- Lower half of the sealed box for a motor's speed controller, on top of a drone's arm.
- x runs from the rotor axis toward the craft's centre, z up from the arm's axis.
- Arm tube: 50 mm outside, crown at z = 25, with a 20 mm cable hole in it at x = 146. A rubber sleeve of 20.5 mm seals the leads there.
- Motor mount: end face at x = 54. Its duct is 44 mm wide, z = 29 to 44, with 3.4 mm side holes at x = 48, z = 36. Three motor leads pass through it. A rubber bung seals them in the tray's end, from x = 57 to 61: 29.6 mm wide, z = 27 to 42.
- Controller, hung from the lid: 38 mm wide from x = 89.5 to 190, parts down to z = 35; terminals 28 mm wide as far as x = 74, down to z = 28.
- Lid: 50 mm wide, underside at z = 42.8 over a 0.8 mm squeezed gasket, holes for M3 at x = 71 and 197.5, y = ±21.
- A strap under the tube holds the inboard end at x = 120 and 172, z = 36.
- Vibration, spray. 800 a year.

The box must seal and hold ten small threads, so I mill it from 6061 in one piece. A folded tray would have seams at its corners.

It lies on the tube's crown, from z = 25 to 42, with a 2 mm floor. The flat rim at 42 meets the gasket. The main room is 40 mm wide, which leaves 5 mm side walls: enough for the strap's M3 threads. These run through into the room, so their screws are set in threadlocker, which keeps the spray out. At the inboard end the room narrows to 29 mm, and the solid corners beside it take the lid's screws; the terminal end is the same.

Toward the motor the narrow lane runs out through the end as the way for the leads. It is 29 mm wide and squeezes their bung by 0.6 mm, which shuts the box there. Beside it two prongs, 7 mm wide and 12 long, enter the mount's duct with 0.1 mm of play at each side. Screws through the mount's walls hold them, so the tray needs no feet. The 20 mm port sits over the tube's hole and squeezes the rubber sleeve.

The part in CadQuery (millimetres):

```python
"""Controller tray. Here x runs from the rotor axis away from the craft's centre, so the brief's x are negative."""

import cadquery as cq

PITCH = 0.5  # M3
TUBE_D = 50
MOUNT_BACK = -54
DUCT_W = 44
DUCT_LOW = 29
ESC_BACK, ESC_FRONT, ESC_W = -203, MOUNT_BACK - 0.5, 50
ESC_LOW = TUBE_D / 2
ESC_SEAM = 42
ESC_ROOM = (-191, -77, 40, 6)  # from, to, width, corner radius
ESC_FLOOR = 27
ESC_WALL = 2.5
LID_SCREW_X = (-197.5, -71)
LID_SCREW_Y = 21
LID_SCREWS = [(x, s * LID_SCREW_Y) for x in LID_SCREW_X for s in (-1, 1)]
PRONG_L, PRONG_W, PRONG_SCREW_X, SIDE_SCREW_Z, LEAD_WAY = 12, 7, -48, 36, 29
STRAP_SCREWS = (-172, -120)
PORT_X = -146
PORT_D = 20


def block(x0, x1, y0, y1, z0, z1):
    return cq.Workplane("XY", origin=(x0, y0, z0)).box(x1 - x0, y1 - y0, z1 - z0, centered=False)


def tray_room():
    """The room, and the lane that runs on between the screws."""
    back, front, w, r = ESC_ROOM
    top = ESC_FLOOR + 20
    room = block(back, front, -w / 2, w / 2, ESC_FLOOR, top).edges("|Z").fillet(r)
    lane = block(ESC_BACK + ESC_WALL, ESC_FRONT + 2 * PRONG_L, -LEAD_WAY / 2, LEAD_WAY / 2, ESC_FLOOR, top).edges("|Z").fillet(r)
    return room.union(lane)


prong = DUCT_W / 2 - 0.1
tray = block(ESC_BACK, ESC_FRONT, -ESC_W / 2, ESC_W / 2, ESC_LOW, ESC_SEAM).edges("|Z and <X").fillet(4)
for y in (-prong, prong - PRONG_W):  # they enter the mount's duct
    tray = tray.union(block(ESC_FRONT, ESC_FRONT + PRONG_L, y, y + PRONG_W, DUCT_LOW + 0.6, ESC_SEAM))
tray = tray.cut(tray_room())

port = cq.Workplane("XY", origin=(PORT_X, 0, ESC_LOW)).circle(PORT_D / 2).extrude(5)
side_screws = (
    cq.Workplane("XZ")
    .pushPoints([(x, SIDE_SCREW_Z) for x in (*STRAP_SCREWS, PRONG_SCREW_X)])
    .circle(3 / 2)
    .extrude(ESC_W / 2, both=True)
)
tray = tray.cut(port).cut(side_screws)

# the lid's M3 threads, 6.5 deep, and their core holes
tray = (
    tray.copyWorkplane(cq.Workplane("XY", origin=(0, 0, ESC_SEAM)))
    .pushPoints(LID_SCREWS)
    .hole(3 - PITCH, 6.5 + 3 * PITCH)
    .pushPoints(LID_SCREWS)
    .hole(3, 6.5)
)

result = tray
```
